- Stands on a flat box top and carries a small projector that tilts by hand from level to straight back, 180°.
- Datum: tilt axis, x along it, z up; the level projector looks toward -y. A 0.8 mm rubber ring goes under the foot, 71 mm below the axis.
- Projector: barrel 100 mm across, reaching 111 mm ahead of the axis and 41 mm behind, about 0.5 kg. Two leads plug into its rear: an angled mains plug, which clears the foot all round, and a straight video plug, which ends 75 mm behind the axis, its lower edge there 27 mm above it. The video lead needs room to bend behind its plug.
- On each side a boss 20 mm across reaches out to x = 50.6, with a 12.4 mm bore. A friction washer, 12 mm across, lies in it with its outer face at x = 43.
- An M5 bolt along the axis clamps each washer with 130 N. Its head (8 across flats, 3.5 high) must not turn and hides under a cap 13 mm across, 1.2 thick.
- End stops: each boss has a recess outside x = 45.8, open over 240° about straight down when level.
- One a year.

The barrel must swing through without striking the foot. Taken as sharp, its rear corner sweeps √(41² + 50²) = 64.7 mm, and the foot's top is 65.2 mm below the axis. That fixes a 5 mm thick disc; it is 106 mm across for a steady stand. The straight video plug would strike the foot at a tilt of about 74°, where its end is 75 sin 74° − 27 cos 74° = 65 mm below the axis. Its lead needs room to bend before that, so it stays in only up to 50°; beyond that it is pulled out, or an angled one that stays within 65 mm of the axis takes its place.

Two arms, 16 x 6 mm, rise 1 mm clear of the barrel and flow into the disc with a 5 mm radius. From each, a 12 mm stub reaches in to the washer at x = 43. The bolt squeezes the stub along its length, so the clamp force does not bend the arm. A hexagonal pocket stops the bolt head from turning, and a round recess above it takes the cap.

A 60° lug on each stub runs in the boss's 240° recess, which leaves the 180° asked for.

Sintered PA12 makes stubs, lugs and pockets in one tough piece. It is printed on its side so that the layers run along the arms.

The model, in OpenSCAD:

```openscad
// Cradle. Its origin lies on the tilt axis.

$fn = 96;
eps = 0.01;

TILT_Z = 71;
BASE_D = 106;
BASE_T = 5;
ARM_W = 16;
ARM_X = [51, 57];
PAD_T = 0.8;
STUB_D = 12;
STUB_X = 43;
LUG_X = 46.3;
LUG_R = 9.5;
LUG_ANGLE = 60;
CAP_D = 13;
CAP_T = 1.2;
TILT_HOLE = 5.3;
HEAD_POCKET = [8.2, 3.6];  // across flats, depth

BASE_FILLET = 1;
ROOT_R = 5;
STUB_CHAMFER = 0.4;

under = PAD_T - TILT_Z;

// A cylinder along the tilt axis, from one x to another.
module rod(d, start, end) {
    translate([start, 0, 0])
        rotate([0, 90, 0])
            cylinder(d = d, h = end - start);
}

// Extrudes a YZ profile from one x to another.
module along_x(start, end) {
    translate([start, 0, 0])
        rotate([90, 0, 90])
            linear_extrude(end - start)
                children();
}

// A slice of a disc, so many degrees wide about the given direction.
module sector(r, middle, angle, steps = 24) {
    polygon(concat(
        [[0, 0]],
        [for (i = [0 : steps])
            let (a = middle - angle / 2 + angle * i / steps)
            r * [cos(a), sin(a)]]
    ));
}

module base() {
    translate([0, 0, under])
        rotate_extrude($fn = 288)
            hull() {
                square([BASE_D / 2 - BASE_FILLET, BASE_T]);
                for (z = [BASE_FILLET, BASE_T - BASE_FILLET])
                    translate([BASE_D / 2 - BASE_FILLET, z])
                        circle(BASE_FILLET);
            }
}

// The arm flows into the base.
module arm_root() {
    root = ARM_X[0];
    top = under + BASE_T;
    rotate([90, 0, 0])
        linear_extrude(ARM_W, center = true)
            polygon(concat(
                [[root - ROOT_R, under], [root + eps, under], [root + eps, top + ROOT_R]],
                [for (i = [0 : 24])
                    let (a = -90 * i / 24)
                    [root - ROOT_R + ROOT_R * cos(a), top + ROOT_R + ROOT_R * sin(a)]]
            ));
}

module arm() {
    difference() {
        union() {
            along_x(ARM_X[0], ARM_X[1]) {
                circle(ARM_W / 2);
                translate([-ARM_W / 2, under])
                    square([ARM_W, -under]);
            }
            arm_root();
            hull() {
                rod(STUB_D - 2 * STUB_CHAMFER, STUB_X, ARM_X[0] + eps);
                rod(STUB_D, STUB_X + STUB_CHAMFER, ARM_X[0] + eps);
            }
            along_x(LUG_X, ARM_X[0])  // stop lug
                sector(LUG_R, 180, LUG_ANGLE);
        }
        rod(TILT_HOLE, STUB_X - eps, ARM_X[1] + eps);
        rod(CAP_D + 0.2, ARM_X[1] - CAP_T, ARM_X[1] + eps);
        // holds the bolt's head against turning
        along_x(ARM_X[1] - CAP_T - HEAD_POCKET[1], ARM_X[1] + eps)
            rotate(30)
                circle(HEAD_POCKET[0] / 2 / cos(30), $fn = 6);
    }
}

union() {
    base();
    for (side = [0, 1])
        mirror([side, 0, 0])
            arm();
}
```
